- At the tail of a racing quadcopter, this part keeps aerials and loose wiring in place.
- Two round posts, 5 mm across and 20 mm apart, come down from the top plate. Datum: midway between them at the plate's underside, x forward.
- The plate is 2 mm thick. Its rear edge is hollowed to x = −0.7 on the centreline, and leaves a rounded tail on each side that reaches x = −5 at y = ±13.
- Video antenna: 15.5 mm head, with its lead leaving at the bottom. It should stand upright when the craft leans forward 45°.
- Receiver aerial: up to 3 mm thick.
- Capacitor: 10 mm in diameter, upright, beside the left post.
- The battery lead needs tying on the right.
- Everything aboard sees up to 12 g. The part goes on from above, before the plate.

A tube leaning back 45° stands upright in fast flight, and it rises through the hollow behind the plate. It is bored 16 mm, with two ribs 15.1 mm apart. A 15.5 mm antenna head springs the tube slightly oval and is gripped without a screw. The floor has a 7 mm hole for the lead.

The body is 10 mm high and sits on the posts with two slit sleeves, bored 4.9 mm so that they grip. Two rings on the tube, with 3.2 mm bores, take the receiver aerial. The capacitor snaps into a slit cup of 9.6 mm bore, from below, until it meets the plate. Two flat eyes on the right, one above the other, take cable ties.

All these grips need a springy material that keeps its shape, hence PETG. It is printed on its flat underside, with support under the upper eye and under the tube's heel, which starts 1.3 mm above the bed; the grip forces still have to be tried.

The model, in build123d:

```python
"""Antenna holder. About its own underside between the posts, 10 mm below the brief's datum."""

from math import cos, radians, sin
from build123d import *

STANDOFF_D = 5
LEAD_IN = 0.4
REAR_POST = (-30, 10)
SLEEVE_BORE, SLIT_W = STANDOFF_D - 0.1, 0.8  # slit sleeves spring open on the standoffs and grip them
HOLDER_H = 10
HOLDER_SLEEVE_D = 8
HOLDER_SLIT_ANGLE = -45  # of the left sleeve
TUBE_MOUTH, TUBE_TILT = (-18.4, 16.8), 45
TUBE_D, TUBE_BORE, TUBE_L = 18, 16, 13.5
TUBE_FLOOR, TUBE_LEAD_D = 1.6, 7
TUBE_HEEL_R = 1
TUBE_GRIP = 15.1  # between two ribs; an antenna's head of 15.5 mm springs the tube oval
RIB_W, RIB_DOWN, RIB_RAMP = 1.6, (0.5, 8.5), 2  # from and to, below the mouth
RING_Y, RING_OUT, RING_DOWN = 4, 10.6, 6.4
RING_D, RING_BORE, RING_T, RING_EDGE_R = 9, 3.2, 3, 1.3
RING_TAIL = 2.5
EYE_OUT, EYE_ANGLE = 12.6, 191  # from the right sleeve
EYE_R, EYE_BORE, EYE_T, EYE_EDGE_R = 4, 4, 2.4, 0.8
EYE_ROOT_W, EYE_TIP_W = 6, 9
CUP_AT, CUP_D = (-8.8, 14.5), 12
CUP_BORE, CUP_SLIT_ANGLE = 9.6, 15  # a spring clip for a 10 mm capacitor, which goes in from below up to the top plate
WEB = [(0, 7), (-3.5, 4.5), (-13, 4.5), (-13, 9.5), (0, 13)]  # from a sleeve to the tube
ON_BASE = (Align.CENTER, Align.CENTER, Align.MIN)


def both(*points):
    """Each point, and its twin on the right side."""
    return [(x, side * y) for x, y in points for side in (1, -1)]


def polar(start, length, angle):
    return (start[0] + length * cos(radians(angle)), start[1] + length * sin(radians(angle)))


def nearest(sketch, *points):
    return [sketch.vertices().sort_by_distance(point)[0] for point in points]


def anticlockwise(points):
    area = sum(a[0] * b[1] - b[0] * a[1] for a, b in zip(points, points[1:] + points[:1]))
    return points if area > 0 else points[::-1]


def rounded(corners):
    """An outline through corners (x, y, radius)."""
    with BuildSketch() as outline:
        Polygon(*anticlockwise([corner[:2] for corner in corners]), align=None)
        for x, y, radius in corners:
            if radius:
                fillet(nearest(outline, (x, y)), radius)
    return outline.sketch


def symmetric(left_half):
    return left_half + [(x, -y, radius) for x, y, radius in reversed(left_half) if y]


def clip_bore(bore, outer, length):
    """The bore of a spring clip, with a lead-in at the lower end and a slit toward +x."""
    with BuildPart(mode=Mode.PRIVATE) as room:
        Cylinder(bore / 2, length, align=ON_BASE)
        Cone(bore / 2 + LEAD_IN, bore / 2, LEAD_IN, align=ON_BASE)
        Box(outer / 2, SLIT_W, length, align=(Align.MIN, Align.CENTER, Align.MIN))
    return room.part


def at_posts(post_y, angle):
    """The places of a pair of sleeves, each turned to its slit."""
    return [Location((0, side * post_y), side * angle) for side in (1, -1)]


posts = both((0, REAR_POST[1]))
mouth = Plane((TUBE_MOUTH[0], 0, TUBE_MOUTH[1]), x_dir=(0, 1, 0), z_dir=(-cos(radians(TUBE_TILT)), 0, sin(radians(TUBE_TILT))))
ring = polar(polar(TUBE_MOUTH, RING_DOWN, -TUBE_TILT), RING_OUT, 90 - TUBE_TILT)
with BuildPart() as piece:
    with BuildSketch():
        with Locations(*posts):
            Circle(HOLDER_SLEEVE_D / 2)
        for way in (1, -1):
            Polygon(*anticlockwise([(x, way * y) for x, y in WEB]), align=None)
        with Locations(CUP_AT):
            Circle(CUP_D / 2)
    extrude(amount=HOLDER_H)
    with BuildPart(mode=Mode.PRIVATE) as eye:
        with BuildSketch():
            add(rounded(symmetric([(EYE_OUT + EYE_R, EYE_TIP_W / 2, EYE_R), (0, EYE_ROOT_W / 2, 0)])))
        extrude(amount=EYE_T)
        with Locations((EYE_OUT, 0, EYE_T)):
            Hole(EYE_BORE / 2)
        fillet(eye.faces().sort_by(Axis.Z)[-1].edges().filter_by(lambda edge: edge.center().X > EYE_EDGE_R), EYE_EDGE_R)
    with Locations(*[Location((*posts[1], z), EYE_ANGLE) for z in (0, HOLDER_H - EYE_T)]):
        add(eye)
    with BuildPart(mode=Mode.PRIVATE) as rings:
        with BuildSketch(*[Plane.XZ.offset(way * RING_Y) for way in (1, -1)]):
            SlotCenterPoint((ring[0], ring[1] - RING_TAIL / 2), ring, RING_D)
        extrude(amount=RING_T / 2, both=True)
        with BuildSketch(Plane.XZ):
            with Locations(ring):
                Circle(RING_BORE / 2)
        extrude(amount=TUBE_D, both=True, mode=Mode.SUBTRACT)
        fillet(rings.faces().filter_by(Plane.XZ).edges(), RING_EDGE_R)
    add(rings)
    with BuildPart(mode=Mode.PRIVATE) as tube:
        with BuildSketch(mouth):
            Circle(TUBE_D / 2)
        extrude(amount=-TUBE_L)
        fillet(tube.faces().filter_by(mouth).sort_by(Axis.Z)[0].edges(), TUBE_HEEL_R)
    add(tube)
    with Locations(mouth):
        CounterBoreHole(TUBE_LEAD_D / 2, TUBE_BORE / 2, TUBE_L - TUBE_FLOOR, TUBE_L)
    with BuildSketch(Plane(mouth.origin, x_dir=mouth.x_dir, z_dir=mouth.y_dir)):
        wall = (TUBE_D + TUBE_BORE) / 4
        Polygon((wall, RIB_DOWN[0]), (wall, RIB_DOWN[1]), (TUBE_BORE / 2, RIB_DOWN[1]), (TUBE_GRIP / 2, RIB_DOWN[1] - RIB_RAMP),
                (TUBE_GRIP / 2, RIB_DOWN[0] + RIB_RAMP), (TUBE_BORE / 2, RIB_DOWN[0]), align=None)
        mirror(about=Plane.YZ)
    extrude(amount=RIB_W / 2, both=True)
    with Locations(*at_posts(REAR_POST[1], HOLDER_SLIT_ANGLE)):
        add(clip_bore(SLEEVE_BORE, HOLDER_SLEEVE_D, HOLDER_H), mode=Mode.SUBTRACT)
    with Locations(Location(CUP_AT, CUP_SLIT_ANGLE)):
        add(clip_bore(CUP_BORE, CUP_D, HOLDER_H), mode=Mode.SUBTRACT)

result = piece.part
```
